This pinion takes a servo motor's torque down to a large external gear round a robot's first axis. Motor and pinion go in from above as one, and must come out the same way. Depths count down from the motor's joint face.

- Motor shaft: 38 mm across, ending 30 mm down, with a 22 mm socket 26 mm deep. A 6 mm cross pin sits 23 mm down.
- Roller bearing, bore 35 mm, from 59 to 76 mm down. Its outer ring stays in the housing and leaves a 63 mm opening.
- Large gear: 129 teeth, module 2, unshifted, 153 mm off, its face from 90 to 112 mm down.
- A face that stands still beside the motor lies 120 mm down.
- 35 Nm steady, 88 Nm peak, both ways, up to 3,100 rpm, in oil.
- Quantity: 1,500 a year.

With 153 mm between centres the pinion gets 24 teeth. Its tips are 52 mm across and pass the 63 mm bearing ring. The teeth are 26 mm long, 2 mm over the large gear at each end, so small height errors cost no contact.

At peak the tooth load is 88 / 0.024 / cos 20° = 3.9 kN. Hung from the motor's shaft alone, 71 mm away, it would bend the 22 mm shank at about 265 MPa, right where it enters the socket. With the bearing close above the teeth the lever is 33.5 mm, and the 35 mm seat sees 31 MPa.

The shank is shrunk in with 0.025 mm, which holds about 173 Nm; the pin backs it. The shank is 25 mm long and ends 1 mm short of the socket's bottom. At the socket's full depth of 26 mm it could touch bottom before its shoulder meets the shaft's end, and put the cross holes out of line. The missing millimetre costs 4% of the grip. Between teeth and bearing the neck is 42 mm, just under the tooth roots, so the hob can run out. I turn it from 16MnCr5, drill, hob and case harden it, then grind the seats and flanks.

The model, in build123d:

```python
"""Axis 1 pinion.

z = 0 is the motor's joint face and z points up into the motor, so depths are negative.
CENTRE_GEAR_Z, NECK_BEARING_Z and MOTOR_1_Z are heights above the robot's underside.
"""

import math
from collections import namedtuple
from build123d import *

CENTRE = (0, 0)
LEAD = 0.8  # lead-in chamfer
PINION_FIT = 0.025
Cut = namedtuple("Cut", "kind side top floor d at inner pitch", defaults=([CENTRE], 0, 0))
Gear = namedtuple("Gear", "module teeth shift")
Race = namedtuple("Race", "bore od width")  # a bearing, bush, seal or lock nut
Motor = namedtuple("Motor", "square length flange pilot pcd screw shaft reach socket pin torque stator gap stack")


def polar(radius, angle, about=CENTRE):
    return about[0] + radius * math.cos(math.radians(angle)), about[1] + radius * math.sin(math.radians(angle))


LARGE = Motor(square=180, length=262, flange=20, pilot=130, pcd=208, screw=12, shaft=38, reach=30, socket=22, pin=6, torque=35, stator=160, gap=108, stack=120)  # its stall torque asks 16 kPa of the air gap
SOCKET_L = 26
SOCKET_ROOM = 1  # left beyond the shank's end, so that the shoulder meets the shaft first
PIN_IN = 7
BACKLASH = 0.012  # off each tooth; the flanks are ground in a set with the large gear's, to the measured centres of the housing
PINION_1 = Gear(2, 24, 0)
CENTRE_GEAR_Z = 298
CENTRE_GEAR_WIDTH = 22
MOTOR_1_Z = 410
NECK_BEARING, NECK_BEARING_Z = Race(35, 72, 17), 334  # N207, close above the pinion's teeth
AXES = {"X": ((0, 1, 0), (0, 0, 1), (1, 0, 0)), "Y": ((1, 0, 0), (0, 0, 1), (0, 1, 0)), "Z": ((1, 0, 0), (0, 1, 0), (0, 0, 1))}
CUT = Mode.SUBTRACT
DRILL_POINT = math.tan(math.radians(31)) / 2  # of a 118 degree drill, in diameters


def point(side, height, at=CENTRE):
    u, v, w = map(Vector, AXES[side[-1]])
    return u * at[0] + v * at[1] + w * height


def sign(side):
    return -1 if side[0] == "-" else 1


def seat(side, height, at=CENTRE, angle=0):
    """A place on a face, with z pointing out of it and x at that angle."""
    return Location(Plane(point(side, height, at), point(side, 0, polar(1, angle)), point(side, sign(side))))


def corners(points):
    """The corner circles of a polygon (u, v, radius), given anticlockwise; a hollow corner's radius is negative."""
    circles = []
    for before, (u, v, r), after in zip(points[-1:] + points[:-1], points, points[1:] + points[:1]):
        come, go = math.atan2(v - before[1], u - before[0]), math.atan2(after[1] - v, after[0] - u)
        turn = math.remainder(go - come, math.tau)
        r = math.copysign(r, turn)
        circles.append((*polar(r / math.cos(turn / 2), math.degrees(come + turn / 2) + 90, (u, v)), r))
    return circles


def oblong(u0, u1, v0, v1, r):
    return corners([(u0, v0, r), (u1, v0, r), (u1, v1, r), (u0, v1, r)])


def outline(side, height, circles, inset=0):
    """The sketch that a belt round these circles (u, v, radius) encloses, moved in by inset."""
    if len(circles) == 1:
        return Face(Wire.make_circle(circles[0][2] - inset, Plane(seat(side, height, circles[0][:2]))))
    normals = [math.degrees(math.atan2(b[1] - a[1], b[0] - a[0]) - math.acos((a[2] - b[2]) / math.dist(a[:2], b[:2]))) for a, b in zip(circles, circles[1:] + circles[:1])]
    arcs = []
    for (*at, r), come, go in zip(circles, normals[-1:] + normals[:-1], normals):
        sweep = (go - come) % 360 if r > 0 else -((come - go) % 360)
        radius = max(r - inset, min(r, 2)) if r > 0 else min(r - inset, -1)
        at = polar((r - inset - radius) / (math.cos(math.radians(sweep / 2)) or 1), come + sweep / 2, at)
        arcs.append([point(side, height, polar(radius, come + sweep * k, at)) for k in (0, 0.5, 1)])
    return Face(Wire([edge for a, b in zip(arcs, arcs[1:] + arcs[:1]) for edge in (Edge.make_three_point_arc(*a), Edge.make_line(a[2], b[0]))]))


def turned(side, points, at=CENTRE):
    """A body of revolution from (radius, height) corners; a third number rounds that corner."""
    spots = [point(side, p[1], polar(p[0], 53, at)) for p in points]
    section = Face(Wire.make_polygon(spots))
    for p, spot in zip(points, spots):
        if len(p) > 2:
            section = section.fillet_2d(p[2], [section.vertices().sort_by_distance(spot)[0]])
    return Solid.revolve(section, 360, Axis(point(side, 0, at), point(side, 1)))


def half_section(points):
    """The sketch of a turned piece from (radius, z) corners; a third number chamfers that corner."""
    spots, line = [Vector(p[0], 0, p[1]) for p in points], []
    for p, before, spot, after in zip(points, spots[-1:] + spots[:-1], spots, spots[1:] + spots[:1]):
        line += [spot + (other - spot).normalized() * p[2] for other in (before, after)] if len(p) > 2 else [spot]
    return Face(Wire.make_polygon(line))


def pilot_hole(cut):
    """Diameter and depth of the drill that goes before a tap or a reamer."""
    depth = abs(cut.top - cut.floor)
    return (round(cut.d - cut.pitch, 1), depth + 2 * cut.pitch) if cut.kind == "tap" else (round(cut.d - 0.2, 1), depth + 1)


def chips(cut):
    """What one cut takes away."""
    if cut.kind in ("flat", "keyseat"):
        circles = oblong(*cut.at, 11) if cut.kind == "flat" else [(*at, cut.d / 2) for at in cut.at]
        return [Solid.extrude(outline(cut.side, cut.floor, circles), point(cut.side, cut.top - cut.floor))]
    r, depth = cut.d / 2, abs(cut.top - cut.floor)
    if cut.kind in ("tap", "ream"):
        d, deep = pilot_hole(cut)
        line = [(0, 0), (r, 0), *([(r, -depth), (d / 2, -depth), (d / 2, -deep)] if cut.kind == "tap" else [(r, -deep)]), (0, -deep - d * DRILL_POINT * (d <= 25))]
    elif cut.kind == "bore":
        line = [(0, 0), (r + LEAD, 0), (r, -LEAD), (r, -depth), (0, -depth)]
    else:
        line = [(cut.inner / 2, 0), (r, 0), (r, -depth), (cut.inner / 2, -depth - cut.d * DRILL_POINT * (cut.kind == "drill"))]
    tool = turned("Z", line)
    return [seat(cut.side, cut.top, at) * tool for at in cut.at]


def machine(cuts):
    """Faces, bores, drills and taps the piece that is being built."""
    for cut in cuts:
        add(chips(cut), mode=CUT, clean=False)


Wheel = namedtuple("Wheel", "section gear start end")


def tip(gear):
    return gear.module * (gear.teeth / 2 + 1 + gear.shift)


def relieved(gear):
    """The radius beside the teeth that leaves room for the hob."""
    return tip(gear) - 2.5 * gear.module


def arcs_through(spots):
    return [Edge.make_three_point_arc(*spots[k:k + 3]) for k in range(0, len(spots) - 1, 2)]


def tooth_outline(gear, z):
    """Involute teeth of 20 degrees, the first on the x axis."""
    pressure, pitch_r = math.radians(20), gear.module * gear.teeth / 2
    base, root, top = pitch_r * math.cos(pressure), tip(gear) - 2.25 * gear.module, tip(gear) + 0.05
    half = (math.pi / 2 + 2 * gear.shift * math.tan(pressure) - BACKLASH / gear.module) / gear.teeth + math.tan(pressure) - pressure
    shares, blend = ((0, 0.4, 1), 0) if gear.module < 4 else ((0, 0.16, 0.4, 0.68, 1), gear.module * (0.4 - gear.shift / 8))  # a coarse flank is two arcs, and the hob rounds its root
    radii = [max(base, root + blend) + (top - max(base, root + blend)) * k for k in shares]
    flank = [(r, math.degrees(half - math.tan(math.acos(base / r)) + math.acos(base / r))) for r in radii]
    edges, step, foot = [], 360 / gear.teeth, flank[0][1] + math.degrees(blend / root)
    for k in range(gear.teeth):
        rising, falling = ([(*polar(r, k * step + way * a), z) for r, a in flank] for way in (-1, 1))
        feet = [(*polar(root, a), z) for a in (k * step - foot, k * step + foot, (k + 1) * step - foot)]
        edges += [*arcs_through(rising), Edge.make_line(rising[-1], falling[-1]), *arcs_through(falling[::-1]), Edge.make_line(*feet[1:])]
        if blend:
            edges += [Edge.make_tangent_arc(at, (way * at[1], -way * at[0], 0), side[0]) for at, side, way in zip(feet, (rising, falling), (-1, 1))]
        elif base > root:
            edges += [Edge.make_line(feet[0], rising[0]), Edge.make_line(falling[0], feet[1])]
    return Wire(edges)


def motor_pinion(motor, gear, near, far, neck=(), nose=()):
    """A pinion whose shank is shrunk into the motor's shaft. near and far count from the motor's flange;
    neck and nose are the corners between teeth and shank, and beyond the teeth."""
    shank, bottom = (motor.socket + PINION_FIT) / 2, SOCKET_L - SOCKET_ROOM - motor.reach
    line = [*nose, (tip(gear), -far, LEAD), (tip(gear), -near), (relieved(gear), -near), *neck]
    return Wheel([(0, line[0][1]), *line, (shank, line[-1][1]), (shank, bottom, LEAD), (0, bottom)], gear, -far, -near)


NECK_R = (NECK_BEARING.bore + PINION_FIT) / 2
NECK_Z = NECK_BEARING_Z - MOTOR_1_Z
AXIS_1_PINION = motor_pinion(LARGE, PINION_1, MOTOR_1_Z - CENTRE_GEAR_Z - CENTRE_GEAR_WIDTH - 2, MOTOR_1_Z - CENTRE_GEAR_Z + 2,
                             [(relieved(PINION_1), NECK_Z), (NECK_R, NECK_Z), (NECK_R, NECK_Z + NECK_BEARING.width), (16, NECK_Z + NECK_BEARING.width + 4), (16, -LARGE.reach)])


def cross_hole(motor):
    return [Cut("drill", "+X", motor.shaft / 2 + 1, -motor.shaft / 2 - 1, motor.pin, [(0, PIN_IN - motor.reach)])]


wheel = AXIS_1_PINION
cuts = cross_hole(LARGE)
keyway = None

with BuildPart() as piece:
    revolve(half_section(wheel.section), Axis.Z)
    machine(cuts)
    if keyway:
        key, bore_d = keyway
        with Locations((bore_d / 2 + key.height - key.depth + 0.3, 0)):
            Box(bore_d / 2, key.width, 200, align=(Align.MAX, Align.CENTER, Align.CENTER), mode=CUT)
    gaps = Face(Wire.make_circle(tip(wheel.gear) + 2, Plane.XY.offset(wheel.start)), [tooth_outline(wheel.gear, wheel.start)])
    extrude(gaps, wheel.end - wheel.start, dir=(0, 0, 1), mode=CUT, clean=False)

result = piece.part
```
